A drone's folding arm is locked for flight by this hand-turned part, which draws the arm's flange against a fixed stub; 1,600 are needed a year. Measured from the joint's face along the arm, the stub, of hard-anodised aluminium, has an M48 x 2 thread (cut 0.15 mm under size on the diameter before coating) from 0 to 17.5 mm on the fixed side, with a wall at 21.5 mm, and on the arm's side the flange is 45.6 mm in diameter and 17 mm long, followed by a 43 mm shank up to a clamp ring at 48 mm. The part stays on the arm and must back off clear of the face without touching that ring; full thrust bends the joint with 157 N m, and in rotor vibration and wet spray it must not run loose.

It is a union nut, turned from thick 6061 tube. Bare aluminium would gall on the stub's thread, so the collar is hard anodised too, and its thread is first cut 0.15 mm over size on the diameter to leave room for the coating. When backed off it has to fit into the 48 mm between face and ring, so it is 46 mm long.

A step from 45.8 to 43.2 mm bore pulls on the back of the flange. The contact is 1.2 mm wide and sees about 84 MPa even if the collar alone carries the 157 N m. The outside is 54 mm. Under the finger grooves 1.9 mm of wall remains over the thread's relief, at about 41 MPa.

The mouth tapers from 50 to 48 mm, so it picks up an arm that stands a little short. A groove in the tail holds an O-ring that rubs on the shank and resists running back. Twelve shallow flutes give wet gloves a grip.

The part in FreeCAD (millimetres):

```python
"""Lock collar. z = 0 at its mouth, 19.5 mm on the fixed side of the joint's face when locked; z runs outward along the arm.

SPLIT_U (the joint's face) and COLLAR_U (the locked collar's mouth) are measured along the arm from the centre of the fixed fork that carries the stub.
"""

import FreeCAD as App
import Part
from FreeCAD import Vector

SIDES = (-1, 1)
STUB_D = 48
SPLIT_U = 61
SEAT_FLANGE = (45.6, 17)
COLLAR_U, COLLAR_D, COLLAR_LEN, COLLAR_FLUTES = 41.5, 54, 46, (12, 14, 0.8, 34)  # flutes: count, cutter, depth, length
COLLAR_THREAD, COLLAR_RELIEF, COLLAR_CORE, COLLAR_BORE = (2.5, 20), (48.6, 4), 45.8, 43.2  # a union nut: it draws the seat's flange onto the stub
LOCK_GROOVE = (45.4, 2)
LOCK_RING_Z = 42


def half_section(points):
    corners = [Vector(x, 0, z) for x, z in points]
    return Part.Face(Part.makePolygon(corners + corners[:1]))


COLLAR_SHOULDER = SPLIT_U + SEAT_FLANGE[1] - COLLAR_U
COLLAR_OUTSIDE = [(COLLAR_D / 2 - 1, 0), (COLLAR_D / 2, 1), (COLLAR_D / 2, COLLAR_LEN - 6), (COLLAR_D / 2 - 1.5, COLLAR_LEN)]
COLLAR_MOUTH = STUB_D / 2 + 1  # the taper draws an arm home that stands a little short


def flutes(outside, count, cutter, depth, length, z):
    """Finger grooves round a grip, from z upward."""
    groove = Part.makeCylinder(cutter / 2, length, Vector((outside + cutter) / 2 - depth, 0, z))
    return [groove.rotated(Vector(0, 0, 0), Vector(0, 0, 1), i * 360 / count) for i in range(count)]


start, end = COLLAR_THREAD
bore, core, relief, groove = COLLAR_BORE / 2, COLLAR_CORE / 2, COLLAR_RELIEF[0] / 2, LOCK_GROOVE[0] / 2
near, far = (LOCK_RING_Z + side * LOCK_GROOVE[1] / 2 for side in SIDES)
inside = [(bore, COLLAR_LEN), (bore, far), (groove, far), (groove, near), (bore, near), (bore, COLLAR_SHOULDER), (core, COLLAR_SHOULDER),
          (core, end + COLLAR_RELIEF[1]), (relief, end + COLLAR_RELIEF[1]), (relief, end), (STUB_D / 2, end), (STUB_D / 2, start), (COLLAR_MOUTH, 0)]
collar = half_section(COLLAR_OUTSIDE + inside).revolve(Vector(0, 0, 0), Vector(0, 0, 1), 360)
collar = collar.cut(flutes(COLLAR_D, *COLLAR_FLUTES, 0))

result = collar
Part.show(result)
```
